A belt idler turns on two 6005 bearings, and its axle stands upright in a sliding plate that lies flat on the gantry's bridge. Design the axle.

Heights are from the plate's underside. The plate is 12.7 mm thick with a 25 mm reamed hole, opened to 32 mm over the lowest 3.2 mm. A 10.3 mm spacer stands on it, then the two bearings, 24 mm together, ending at 47 mm. A collar with a 9 mm hole on top must clamp the inner rings and the spacer down to the plate. The belt pulls sideways at 35 mm, with 3.2 kN at rest and up to 4.6 kN at the drive's peak. Nothing may stick out below the plate, because it slides. We build twelve a year.

The belt's pull acts 22.3 mm above the plate, so at the peak the axle bends with 4.6 x 22.3 = 103 N m. At 25 mm diameter that is about 67 MPa, which C45 carries without hardening.

The body is 24.99 mm, a sliding fit in plate and bearings; the inner rings stand still, so they need no press fit. A head 30 across and 3 thick sits in the plate's recess, 0.2 above the underside. The axle is 46 long in all and ends 0.8 mm below the upper bearing's face. An M8 screw in its end therefore pulls the collar onto the bearings, not onto the axle, and clamps the whole stack against the head.

The thread is 18 deep, and its hole ends well above the plate, where the bending is greatest. It is a plain turned part, left bare because plating would spoil the fit.

The model, in build123d:

```python
"""Idler axle, head down. z = 0 is the head's underside, 0.2 above the plate's underside."""

from build123d import *

PX = (1, 0, 0)
PY = (0, 1, 0)
PZ = (0, 0, 1)
HANGING = (Align.CENTER, Align.CENTER, Align.MAX)
PITCH = {4: 0.7, 5: 0.8, 6: 1, 8: 1.25, 10: 1.5, 12: 1.75, 16: 2}
CORE = {4: 3.3, 5: 4.2, 6: 5, 8: 6.8, 10: 8.5, 12: 10.2, 16: 14}
BEARING_BORE = 25


def at(origin=(0, 0, 0), z=PZ, x=None):
    """A place by its origin and the ways of its z and x axes."""
    return Plane(tuple(origin), x_dir=x or (PY if abs(tuple(z)[0]) > 0.99 else PX), z_dir=z).location


def drill(d, depth, points, face=PZ):
    with Locations(*[at(p, face) for p in points]):
        Cylinder(d / 2, depth, align=HANGING, mode=Mode.SUBTRACT)


def blind_tap(m, depth, points, face=PZ):
    drill(m, depth, points, face)
    drill(CORE[m], depth + 3 * PITCH[m], points, face)


def turned(profile, mode=Mode.ADD):
    """A body of revolution about z, from (diameter, z) corners."""
    with BuildSketch(Plane.XZ) as half:
        Polygon(*[(d / 2, z) for d, z in profile], align=None)
    revolve(half.sketch, Axis.Z, mode=mode)


AXLE_L = 46
AXLE_HEAD = (30, 3)
AXLE_THREAD = 18
AXLE_OUTSIDE = [(AXLE_HEAD[0], 0), AXLE_HEAD, (BEARING_BORE - 0.01, AXLE_HEAD[1]), (BEARING_BORE - 0.01, AXLE_L - 1), (BEARING_BORE - 2, AXLE_L)]

with BuildPart() as p:
    turned([(0, 0), *AXLE_OUTSIDE, (0, AXLE_L)])
    blind_tap(8, AXLE_THREAD, [(0, 0, AXLE_L)])

result = p.part
```
